On a heavy robot's shoulder this piece joins a fixed cheek, a reducer and a servo motor on one axis; measured outward from the cheek's face, the reducer's Ø304 carrier ends at 28 mm and the motor's face lies at 60 mm. The cheek offers a Ø398 H6 bore 16 mm deep, 36 M12 threads on Ø428 and a face about Ø479 across; the carrier has 24 M12 threads, a 12 mm dowel and two grease ways, all on Ø270; the motor has a Ø180 pilot and four M12 screws on Ø215; and the reducer's Ø336 case turns from 8 mm behind the carrier's end. It passes up to 22.5 kN m, must hold reducer and motor in line with a second drive across the machine, keeps grease in, and is needed 300 times a year in a shop whose lathe stops at about 250 mm.

The piece is a stepped bell with a large cavity, too big for the lathe, so it is sand-cast in ductile iron and milled.

Alignment decides the finish. The Ø397.97 spigot, the carrier seat and the motor pilot are ground in one clamping, so they share an axis. The spigot is only 6 mm high, enough to centre; screws do the rest.

A 32 mm web lies between carrier and motor. The carrier's screw heads sink 13 mm into it, below the motor's face. At 70 kN each and a friction of 0.12, those 24 screws hold 24 × 70 × 0.12 × 0.135 = 27 kN m, above the 22.5 asked. The 36 outer screws sit on a larger circle and hold more.

The cavity clears the turning case by at least 7 mm round it and 2 mm in front. The motor's four threads are blind and end short of the grease. Two M20 × 1.5 ports open onto the carrier's grease ways, so the reducer can be filled from outside.

The model, in FreeCAD:

```python
"""Motor adapter."""

import math
import FreeCAD as App
import Part
from FreeCAD import Vector

STOCK = 4  # machining allowance on cast faces
LEAD = 1  # lead-in chamfers
RECESS = 6  # depth of the seat that centres a reducer's carrier
FLIP = App.Rotation(Vector(1, 0, 0), 180)


def top(z, x=0, y=0):
    return App.Placement(Vector(x, y, z), App.Rotation())


def under(z, x=0, y=0):
    return App.Placement(Vector(x, y, z), FLIP)


def polar(radius, angle, u=0, v=0):
    return u + radius * math.cos(math.radians(angle)), v + radius * math.sin(math.radians(angle))


def ring_of(count, radius, start=0, without=()):
    return tuple(polar(radius, start + 360 * k / count) for k in range(count) if k not in without)


CHEEK_BORE = 398
ADAPTER_R, ADAPTER_RIM, ADAPTER_HEIGHT = 236, 28, 60
ADAPTER_SPIGOT = CHEEK_BORE - 0.03  # g6, in the cheek's H6 bore, to keep this drive on one axis with the drive across the machine
ADAPTER = [(0, -10), (203, -10), (204, -STOCK), (227, -STOCK), (229, 3), (ADAPTER_R - 1, 3), (ADAPTER_R, 12),
           (ADAPTER_R - 1, ADAPTER_RIM + 2, 5), (190, ADAPTER_RIM + 2, 5), (184, ADAPTER_HEIGHT - 6, 8), (158, ADAPTER_HEIGHT - 5, 3), (154, ADAPTER_HEIGHT + STOCK), (0, ADAPTER_HEIGHT + STOCK)]
ADAPTER_ROOM = [(0, -50), (176, -50), (179, -10), (177, 18, 3), (150, 18), (148, 24), (99, 24), (96, 42, 4), (84, 42), (83, 100), (0, 100)]
CENTRE = ((0, 0),)


def placed(shape, at, points):
    return [shape.transformed((at * top(0, *p)).toMatrix()) for p in points]


def seat(at, d, depth=0, lead=0, over=10, spigot=None, points=CENTRE):
    """A round milled face or bore, depth below the face at. spigot: (diameter, height) left standing in its middle."""
    r = d / 2
    if spigot:
        s, h = spigot[0] / 2, spigot[1]
        profile = [(s, 0), (r, 0), (r, h + over), (s - LEAD, h + over), (s - LEAD, h), (s, h - LEAD)]
    elif lead:
        profile = [(0, -depth), (r, -depth), (r, -lead), (r + lead, 0), (r + lead, 0.5), (0, 0.5)]
    else:
        profile = [(0, -depth), (r, -depth), (r, over), (0, over)]
    return placed(spun(profile), at, points)


def holes(at, points, d, depth, tap=None, ream=False, sink=0):
    """Drilled holes; tap: (diameter, depth); ream: finished to d; sink: diameter of a 90 degree countersink."""
    drill = d - ream * (0.2 if d <= 13 else 0.5)
    r, tip = d / 2, drill / 2
    wall = [(r, 3)]
    if tap:
        wall = [(tap[0] / 2, 3), (tap[0] / 2, -tap[1]), (r, -tap[1])]
    if sink:
        wall = [(sink / 2, 0.2), (sink / 2, 0), (r, r - sink / 2)]
    floor = [(r, -depth)] if ream else []
    hole = spun([(0, wall[0][1]), *wall, *floor, (tip, -depth), (0, -depth - 0.6 * tip)])
    return placed(hole, at, points)


def clear(z, points, thick, sunk):
    """Head seats and clearance holes for M12 screws that clamp a piece of that thickness onto a face."""
    grip = thick - sunk
    return [*seat(top(z + thick), 20, sunk, over=20, points=points), *holes(top(z + grip), points, 13.5, grip + 0.5)]


SHOULDER_AT = 28  # in the adapter
SHOULDER_PORTS = ((0, 135), (0, -135))


def outline(corners):
    """A face bounded by straight lines and tangent arcs."""
    nodes = [(Vector(c[0], 0, c[1]), c[2] if len(c) > 2 else 0) for c in corners]
    arcs = []
    for k, (p, r) in enumerate(nodes):
        if r == 0:
            arcs.append([p])
            continue
        before = (nodes[k - 1][0] - p).normalize()
        after = (nodes[(k + 1) % len(nodes)][0] - p).normalize()
        half = before.getAngle(after) / 2
        middle = (before + after).normalize()
        centre = p + middle * (r / math.sin(half))
        reach = r / math.tan(half)
        arcs.append([p + before * reach, centre - middle * r, p + after * reach])
    edges = []
    for arc, following in zip(arcs, arcs[1:] + arcs[:1]):
        if len(arc) > 1:
            edges.append(Part.Arc(*arc).toShape())
        edges.append(Part.makeLine(arc[-1], following[0]))
    return Part.Face(Part.Wire(edges))


def spun(profile):
    """A profile (radius, height) turned about the z of a face."""
    return outline(profile).revolve(Vector(0, 0, 0), Vector(0, 0, 1), 360)


ADAPTER_CUTS = [
    # spigot end, cheek face and spigot
    *seat(under(-RECESS), CHEEK_BORE + 14),
    *seat(under(0), 460, spigot=(ADAPTER_SPIGOT, RECESS)),
    # carrier land, carrier seat, its screws and dowel hole
    *seat(under(SHOULDER_AT - RECESS), 350),
    *seat(under(SHOULDER_AT - RECESS), 304, RECESS, LEAD),
    *clear(SHOULDER_AT, ring_of(28, 135, without=(0, 7, 14, 21)), 32, 13),
    *holes(under(SHOULDER_AT, 135), CENTRE, 12, 17, ream=True, sink=13),
    # motor face, motor pilot and M12 threads
    *seat(top(ADAPTER_HEIGHT), 320),
    *seat(top(ADAPTER_HEIGHT), 180, 7, 0.5),
    *holes(top(ADAPTER_HEIGHT), ring_of(4, 107.5, 45), 10.2, 24, tap=(12, 19)),
    # screws into the cheek
    *clear(0, ring_of(36, 214), ADAPTER_RIM, 5),
    # grease ports
    *holes(top(ADAPTER_HEIGHT), SHOULDER_PORTS, 18.5, 33, tap=(20, 18)),
]

blank = spun(ADAPTER).cut(spun(ADAPTER_ROOM))
result = blank.cut(ADAPTER_CUTS)
Part.show(result)
```
